Please design one half of a toy robot's upper arm, split on the plane through the shoulder axis. Take y outward along that axis and x downward.

- Torso: a wall at y = 12 to 13.6 with a 14.4 mm hole carries the arm. Stop ribs at x = ±13 to 16, y = 8.6 to 12.5, end 10.5 mm behind the axis. The arm hangs at one stop and points straight up at the other.
- From y = 14 to 25 there is 20 mm of radius to turn in; at y = 29.7 to 31.5 the arm leaves through a 32 mm hole.
- A drive coupling on the axis: 8.8 mm hub up to y = 16, 18.2 mm body to 30.3, 9.8 mm end to 32.2. The two legs of its spring turn the arm through ribs in the other half.
- Elbow axis: through (20.5, 55), 15 degrees outward from x. The forearm's wall lies 0.3 to 3.9 mm along it, with a 16.3 mm hole and a 13 × 2 mm O-ring for friction.

The robot may hang from its hand: 1.0 N m at a stop. 200,000 a year.

The arm must turn in the torso's wall, hold the coupling and carry the elbow, so I mould all three bearings into the shell. ABS, injection moulded, opening square to the split.

A half journal of 7 mm radius runs in the torso's hole. A 24 mm flange behind the wall and the arm's dome in front of it keep the arm in. The flange has a lug out to x = 16, 2.1 mm thick and 10.5 mm high in this half. At 1.0 N m the stop presses with 1000 / 14.5 = 69 N on the lug's end, which the draft narrows to 2.8 × 1.7 mm. That is 14 MPa, and ABS yields at about 40.

The dome has a radius of 19.5 mm, inside the 20 allowed. A rib at y = 30.65 supports the coupling's end in a 10 mm half bore.

At the elbow a 16 mm spigot has a groove with a 13 mm core. That leaves 1.65 mm for the 2 mm ring, a squeeze of 17 %. A 21 mm flange traps the forearm.

Two wells at x = ±13.2 sink the screw heads. Walls are 1.8 mm.

The part in FreeCAD (millimetres):

```python
"""Upper arm lid."""

import math
import FreeCAD as App
import Part
from FreeCAD import Vector

WALL, MID_WALL, THIN = 1.8, 1.6, 1.2  # shells; ribs for the coupling; screw wells and the root of the elbow's spigot
DRAFT, DEEP_DRAFT, SHELL_DRAFT = 1, 0.6, 1.5  # degrees: pads; ribs and bosses; shells at the seam
END_LEAN = 0.014  # draft of a shell's flat ends, as a slope
PLAY = 0.2
TALL = 60  # higher than any half shell
SCREW_D, SCREW_POST, SCREW_HEAD, SCREW_SEAT = 2.3, 4.6, 4.8, 2.6  # thread, its post, the bore for its head, head above the seam
NEST = 1  # how far a post nests in its well
RING_BORE = 13
SWIVEL_R = 8
SWIVEL_BORE = 3.3
SWIVEL_FLANGE = 10.5
SWIVEL_GROOVE = (1.3, 3.9)
SWIVEL_END = (4.2, 7)
SHOULDER_DROOP = 15
UPPER_ARM = [(-15.3, 22, 15.3, 22, 15.2, 2), (-14.8, 31.5, 15.3, 31, 15.2, 2), (-10.8, 41, 16.5, 34, 15.2, 2), (-4.5, 50.5, 19, 36, 15.3, 2), (5.5, 61, 22, 37.8, 15.7, 2)]
ELBOW_AT = (20.5, 55)
ELBOW_R = 16.3
ARM_PANEL, ARM_PANEL_RISE = [(5, 38, 5), (25, 33), (25, 42), (18, 56, 3), (7, 51, 6)], 0.7
DOME_R, DOME_Y, DOME_FACE, ARM_SCREWS = 19.5, 16.5, 14, [(-13.2, 21), (13.2, 21)]
JOURNAL_R = 7
JOURNAL_FLANGE_R = 12
JOURNAL_FLANGE = (9.6, 11.7)
ARM_LUG = (16, 10.5)
CLUTCH_HUB_D = 8.8
CLUTCH_Y = 16
CLUTCH_SEAT = 30.6
CLUTCH_ARBOR_D = 10


def polar(radius, angle, about=(0, 0)):
    return about[0] + radius * math.cos(math.radians(angle)), about[1] + radius * math.sin(math.radians(angle))


def oblong(x0, y0, x1, y1):
    return [(x0, y0), (x1, y0), (x1, y1), (x0, y1)]


def outline(corners, z=0, grow=0):
    """The edges round corners (x, y) or (x, y, radius), moved outward by grow. A radius shrinks to what its sides allow."""
    if sum(p[0] * q[1] - p[1] * q[0] for p, q in zip(corners, [*corners[1:], corners[0]])) < 0:
        corners = corners[::-1]
    spots, bends = [Vector(p[0], p[1], z) for p in corners], []
    for k, spot in enumerate(spots):
        before, after = spot - spots[k - 1], spots[(k + 1) % len(spots)] - spot
        a, b = Vector(before).normalize(), Vector(after).normalize()
        turn = math.atan2(a.cross(b).z, a.dot(b))
        out, half = Vector(a.y + b.y, -a.x - b.x, 0).normalize(), math.tan(abs(turn) / 2)
        tip = spot + out * (grow / math.cos(turn / 2))
        radius = corners[k][2] if len(corners[k]) > 2 else 0
        if radius:
            radius = max(min(radius, 0.47 * min(before.Length, after.Length) / half) + grow * math.copysign(1, turn), 0.1)
            bends.append((tip - a * (radius * half), tip - out * math.copysign(radius * (1 / math.cos(turn / 2) - 1), turn), tip + b * (radius * half)))
        else:
            bends.append((tip,))
    edges = []
    for bend, following in zip(bends, [*bends[1:], bends[0]]):
        if len(bend) > 1:
            edges.append(Part.Arc(*bend).toShape())
        edges.append(Part.LineSegment(bend[-1], following[0]).toShape())
    return edges


def pad(corners, z0, z1, draft=DRAFT):
    """A drafted extrusion, true to its outline at z0. It narrows toward z1; a negative draft widens it."""
    near, far = outline(corners, z0), outline(corners, z1, -abs(z1 - z0) * math.tan(math.radians(draft)))
    faces = [Part.Face(Part.Wire(near)), Part.Face(Part.Wire(far))]
    for a, b in zip(near, far):
        if isinstance(a.Curve, Part.Line):
            a0, a1 = [v.Point for v in a.Vertexes]
            b0, b1 = [v.Point for v in b.Vertexes]
            faces.append(Part.Face(Part.makePolygon([a0, a1, b1, b0, a0])))
        else:
            faces.extend(Part.makeLoft([Part.Wire([a]), Part.Wire([b])], False, True).Faces)
    return Part.Solid(Part.Shell(faces))


def peg(at, d, z0, z1, draft=DRAFT):
    """A round pad, d across at z0."""
    base, length = Vector(at[0], at[1], z0), z1 - z0
    if draft:
        return Part.makeCone(d / 2, d / 2 - length * math.tan(math.radians(draft)), length, base)
    return Part.makeCylinder(d / 2, length, base)


def bore(radius, y0, y1):
    """A cylinder along y on the seam, to cut a half bearing."""
    cylinder = Part.makeCylinder(radius, y1 - y0)
    cylinder.Placement = App.Placement(Vector(0, y0, 0), App.Rotation(Vector(0, 0, -1), Vector(-1, 0, 0), Vector(0, 1, 0), "ZXY"))
    return cylinder


def roll(radius, y0, y1, draft=DRAFT):
    """The upper half of a cylinder along y, its ends drafted."""
    return bore(radius, y0 - 2, y1 + 2).common(pad(oblong(-radius - 2, y0, radius + 2, y1), 0, radius + 1, draft))


def spaced(rows, count):
    """So many rows at even steps, on curves that pass through the given ones without overshooting."""
    steps = [max(math.dist(a[:2], b[:2]), math.dist(a[2:4], b[2:4]), math.hypot(math.dist(a[:4], b[:4]) / 2, a[4] - b[4])) for a, b in zip(rows, rows[1:])]
    rates = [[(v - u) / h for u, v in zip(a, b)] for a, b, h in zip(rows, rows[1:], steps)]
    slopes = [rates[0], *([2 * p * q / (p + q) if p * q > 0 else 0 for p, q in zip(a, b)] for a, b in zip(rates, rates[1:])), rates[-1]]
    out = []
    for i in range(count):
        s, k = i * sum(steps) / (count - 1), 0
        while k < len(steps) - 1 and s > steps[k]:
            s, k = s - steps[k], k + 1
        t, h = s / steps[k], steps[k]
        out.append([(1 + 2 * t) * (1 - t) ** 2 * a + t * (1 - t) ** 2 * h * p + t * t * (3 - 2 * t) * b + t * t * (t - 1) * h * q for a, b, p, q in zip(rows[k], rows[k + 1], slopes[k], slopes[k + 1])])
    return out


def frame_of(row):
    a, b = complex(*row[:2]), complex(*row[2:4])
    return (a + b) / 2, (b - a) / abs(b - a)


def inset(rows, wall):
    """The rows of the surface that lies a wall further in (out, if negative); it stops a wall short of its ends."""
    fine, out, sign = spaced(rows, 160), [], math.copysign(1, wall)

    def reach(spots):
        return sign * min(sign * size - math.sqrt(wall**2 - off**2) for size, off in spots if abs(off) < abs(wall))

    for k, row in enumerate(fine):
        middle, across = frame_of(row)
        seen = [((complex(*r[:2]) - middle) / across, (complex(*r[2:4]) - middle) / across, r[4]) for r in fine[max(k - 30, 0):k + 31]]
        left, right = reach([(-a.real, a.imag) for a, _, _ in seen]), reach([(b.real, b.imag) for _, b, _ in seen])
        high = reach([(h, (a + b).imag / 2) for a, b, h in seen])
        gaps = [abs(((middle - frame_of(end)[0]) / frame_of(end)[1]).imag) if abs(k - i) < 50 else math.inf for i, end in ((0, fine[0]), (159, fine[-1]))]
        if min(left + right, high) > 1.2 and min(gaps) >= wall:
            a, b = middle - left * across, middle + right * across
            out.append((a.real, a.imag, b.real, b.imag, high, row[5]))
    return out


def spline(points, start, end):
    """A cubic through the points at parameters 0, 1, 2..., with the given derivatives at its ends."""
    last = len(points) - 1
    slopes = [start, *(Vector() for _ in range(last - 1)), end]
    for _ in range(40):
        for i in range(1, last):
            slopes[i] = ((points[i + 1] - points[i - 1]) * 3 - slopes[i - 1] - slopes[i + 1]) * 0.25
    poles = [points[0], points[0] + start * (1 / 3)]
    for i in range(1, last):
        poles.append((points[i] + slopes[i] * (1 / 3)) * 2 - points[i + 1] + slopes[i + 1] * (1 / 3))
    poles += [points[last] - end * (1 / 3), points[last]]
    curve = Part.BSplineCurve()
    curve.buildFromPolesMultsKnots(poles, [4] + [1] * (last - 1) + [4], [float(k) for k in range(last + 1)], False, 3)
    return curve.toShape()


def arch(row, lean, flare):
    """The section of a row: an arch from rim to rim (fullness 2 is an ellipse, 4 nearly square), with draft on its legs."""
    (middle, across), half, high, power = frame_of(row), math.dist(row[:2], row[2:4]) / 2, row[4] + 1, 2 / row[5]
    narrow = min(flare * high, 0.4 * half)
    turns = [math.pi / 2 * (1 - math.cos(k * math.pi / 120)) for k in range(121)]
    rises = [abs(math.sin(t)) ** power if 0 < k < 120 else 0 for k, t in enumerate(turns)]
    fine = [(-(half - narrow * r) * math.copysign(abs(math.cos(t)) ** power, math.cos(t)), high * r) for t, r in zip(turns, rises)]
    run = [0]
    for p, q in zip(fine, fine[1:]):
        run.append(run[-1] + math.dist(p, q))

    def place(u, z):
        spot = middle + across * complex(u, lean * (z - 1))
        return Vector(spot.real, spot.imag, z - 1)

    points = []
    for s in [run[-1] * k / 10 for k in range(11)]:
        i = min(sum(r <= s for r in run), 120) - 1
        points.append(place(*(p + (q - p) * (s - run[i]) / (run[i + 1] - run[i]) for p, q in zip(fine[i], fine[i + 1]))))
    legs = [(place(narrow, way * high) - place(0, 0)).normalize() * (run[-1] / 10) for way in (1, -1)]
    return Part.Wire([spline(points, *legs), Part.LineSegment(points[-1], points[0]).toShape()])


def skin(rows, wall=0, below=0):
    """A smooth half body over the seam, through rows (x, y, x, y, height, fullness) from rim to rim, the first rim on the left.
    With a wall: the room inside it, or a relief over it. below: how far it runs on under the seam."""
    count = 2 * len(rows) + 2
    rows = spaced(inset(rows, wall) if wall else rows, count)
    slope, arches = math.tan(math.radians(SHELL_DRAFT)), []
    for k, row in enumerate(rows):
        a, b, across = rows[max(k - 1, 0)], rows[min(k + 1, count - 1)], frame_of(row)[1]
        moves = [(complex(*b[i:i + 2]) - complex(*a[i:i + 2])) / across for i in (0, 2)]
        steep = min(max(abs(m) / max(abs(m.imag), 0.01) for m in moves), 2.5)
        arches.append(arch(row, END_LEAN * (1 - 2 * k / (count - 1)), slope * steep))
    body = Part.makeLoft(arches, True, False, False, 8)
    return body.cut(Part.makeBox(200, 200, 20, Vector(-100, -100, -20 - below)))


def room_of(rows, wall=WALL):
    return skin(rows, wall, below=0.5)


def rib(x0, y0, x1, y1, z=-1):
    """A rib from a shell's wall down to z, to be taken out of its room."""
    return pad(oblong(x0, y0, x1, y1), z, TALL / 2, -DEEP_DRAFT)


def bosses(spots):
    """The screw wells, to be taken out of the room."""
    return [peg(at, SCREW_HEAD + 2 * THIN, -NEST, TALL, -DEEP_DRAFT) for at in spots]


def well_bores(spots):
    """The bores of the wells for screw and post."""
    spigot = SCREW_POST - 0.4
    return [peg(at, SCREW_HEAD, SCREW_SEAT, TALL, -DEEP_DRAFT).fuse([peg(at, SCREW_D + PLAY, 0, SCREW_SEAT + 1, 0), peg(at, spigot + PLAY, -1, NEST, 0)]) for at in spots]


def relief(rows, rise, corners):
    """A raised panel on a skin."""
    return skin(rows, -rise).common(pad(corners, -0.5, TALL, DEEP_DRAFT))


def swivel():
    """Half of the spigot of a friction swivel, along y; the wall that it turns in lies between its shoulder at y = 0 and its flange."""
    spigot = roll(SWIVEL_R, -THIN, SWIVEL_GROOVE[0])
    return spigot.fuse([roll(RING_BORE / 2, 0, SWIVEL_END[1] - 1), roll(SWIVEL_FLANGE, *SWIVEL_END)]).removeSplitter()


def dome(radius, below=0):
    """Half a ball, run out to the seam with draft."""
    def at(r, z):
        return Vector(0.6 * r, -0.8 * r, z)

    start = polar(radius, SHELL_DRAFT)
    foot = start[0] + (start[1] + below) * math.tan(math.radians(SHELL_DRAFT))
    sides = Part.makePolygon([at(*start), at(foot, -below), at(0, -below), at(0, radius)])
    arc = Part.Arc(at(0, radius), at(*polar(radius, 45)), at(*start)).toShape()
    return Part.Face(Part.Wire([*sides.Edges, arc])).revolve(Vector(0, 0, 0), Vector(0, 0, 1), 360)


ELBOW_TURN = SHOULDER_DROOP - 90
ELBOW = App.Placement(Vector(*ELBOW_AT, 0), App.Rotation(Vector(0, 0, 1), ELBOW_TURN)).toMatrix()


def ball(wall, z):
    return dome(DOME_R - wall, -z).translated(Vector(0, DOME_Y, 0)).common(pad(oblong(-30, DOME_FACE + wall, 30, 50), z, TALL, DEEP_DRAFT))


def upper_arm_half():
    rows = [*UPPER_ARM, (*polar(-ELBOW_R, ELBOW_TURN, ELBOW_AT), *polar(ELBOW_R, ELBOW_TURN, ELBOW_AT), ELBOW_R, 2)]
    room = ball(WALL, -0.7).fuse(room_of(rows))
    seat = rib(-20, CLUTCH_SEAT + 0.05, 20, CLUTCH_SEAT + MID_WALL).cut(bore(CLUTCH_ARBOR_D / 2, CLUTCH_SEAT - 1, CLUTCH_SEAT + 3))
    room = room.cut([seat, *bosses(ARM_SCREWS)])
    arm = skin(rows).fuse(relief(rows, ARM_PANEL_RISE, ARM_PANEL))
    arm = arm.fuse(ball(0, 0))
    arm = arm.cut(room)
    arm = arm.fuse([
        roll(JOURNAL_R, JOURNAL_FLANGE[0] + 1, DOME_FACE + 1),
        roll(JOURNAL_FLANGE_R, *JOURNAL_FLANGE),
        pad(oblong(0, JOURNAL_FLANGE[0], ARM_LUG[0], JOURNAL_FLANGE[1]), 0, ARM_LUG[1]),
        swivel().transformed(ELBOW),
    ])
    arm = arm.cut([bore(CLUTCH_HUB_D / 2 + PLAY, 5, CLUTCH_Y + 1), bore(SWIVEL_BORE, -3, 8).transformed(ELBOW)])
    return arm.cut(well_bores(ARM_SCREWS)).removeSplitter()


shape = upper_arm_half()

result = shape.mirror(Vector(0, 0, 0), Vector(0, 0, 1))
Part.show(result)
```
